- A magnet ring in a propeller's hub turns round a plastic pressure barrier with only 0.5 mm of radial room. This part must touch first, as a second water bearing, if the propeller is pushed aside or its bushes wear.
- Datum: the hub's open rear end, depths forward.
- It is fixed in the hub's bore, which is 40.6 mm at the end and 40.42 mm at 5.5 deep, where the magnet begins.
- Inside it stands a fixed 316 sleeve of 29 mm, from 4.7 deep to 1 mm beyond the hub's end.
- The propeller is centred on a 4 mm pin with 0.04 mm of radial play.
- Up to 4000 rpm, both ways, lubricated only by sea water that carries silt.
- Yearly need: 1,500.

At 4000 rpm the 29 mm sleeve rubs at 6 m/s, with water as the only lubricant. Phenolic laminate runs well wet against stainless steel and is stiff enough to hold a small clearance.

The bore is 29.3 mm. Its 0.15 mm radial gap is wider than the pin's 0.04 mm play, so the ring runs free while the propeller stands square, and well under the magnet's 0.5 mm, so it meets the sleeve first.

Outside it is 40.3 mm, which leaves 0.06 to 0.15 mm for glue in the tapered hub. It fills the 5.5 mm behind the magnet. Loose in the glue, it could sit 0.06 mm off centre and lose that much of its 0.15 mm gap on one side, so it is bonded on a mandrel that centres it on the propeller's bushes.

I turn and bore it from laminate tube in one chucking, so that bore and rim are concentric. Three flutes, 3 mm wide and about 1.5 deep, are then milled along the whole bore to carry silt through. Small chamfers lead the ring into the hub and the sleeve into the ring.

CAD program (build123d, mm):

```python
"""Wear ring. z runs aft along the propeller's axis: the hub's open rear end, the brief's datum, lies at z = 32, and the magnet ends at z = 26.5."""

import math
from build123d import *

DOWN = (0, 0, -1)
OUTER_MAGNET = (40, 28, 15.5, 26.5)
PROP_END = 32
WEAR_D, WEAR_PLAY, WEAR_RING_D, WEAR_FLUTES, WEAR_FLUTE = 29, 0.3, 40.3, 3, (3, 16.2)  # flute: width, radius of its floor
WEAR_RING_OUTSIDE = [(WEAR_RING_D - 0.8, OUTER_MAGNET[3]), (WEAR_RING_D, OUTER_MAGNET[3] + 0.4), (WEAR_RING_D, PROP_END)]
WEAR_RING_BORE = [(WEAR_D + WEAR_PLAY, OUTER_MAGNET[3]), (WEAR_D + WEAR_PLAY, PROP_END - 0.4), (WEAR_D + WEAR_PLAY + 0.8, PROP_END)]


def outline(points, plane=Plane.XY):
    """A face from its corners (u, v); (u, v, radius) ends an arc, anticlockwise if the radius is positive."""
    with BuildSketch(plane) as sketch:
        with BuildLine():
            for a, b in zip(points, [*points[1:], points[0][:2]]):
                if math.dist(a[:2], b[:2]) > 1e-6:
                    RadiusArc(a[:2], b[:2], -b[2]) if len(b) > 2 else Line(a[:2], b)
        make_face()
    return sketch.sketch


def half(profile, plane=Plane.XZ):
    """The half section between a turned outline and its axis."""
    return outline([(0, profile[0][1]), *((d / 2, *rest) for d, *rest in profile), (0, profile[-1][1])], plane)


def wear_flutes():
    wide, floor = WEAR_FLUTE
    with BuildSketch(Plane.XY.offset(PROP_END)) as flutes:
        with PolarLocations(floor - wide, WEAR_FLUTES):
            SlotOverall(2 * wide, wide)
    return flutes.sketch


with BuildPart() as wear_ring:
    revolve(half(WEAR_RING_OUTSIDE), Axis.Z)
    revolve(half(WEAR_RING_BORE), Axis.Z, mode=Mode.SUBTRACT)
    extrude(wear_flutes(), PROP_END - OUTER_MAGNET[3], dir=DOWN, mode=Mode.SUBTRACT)

result = wear_ring.part
```
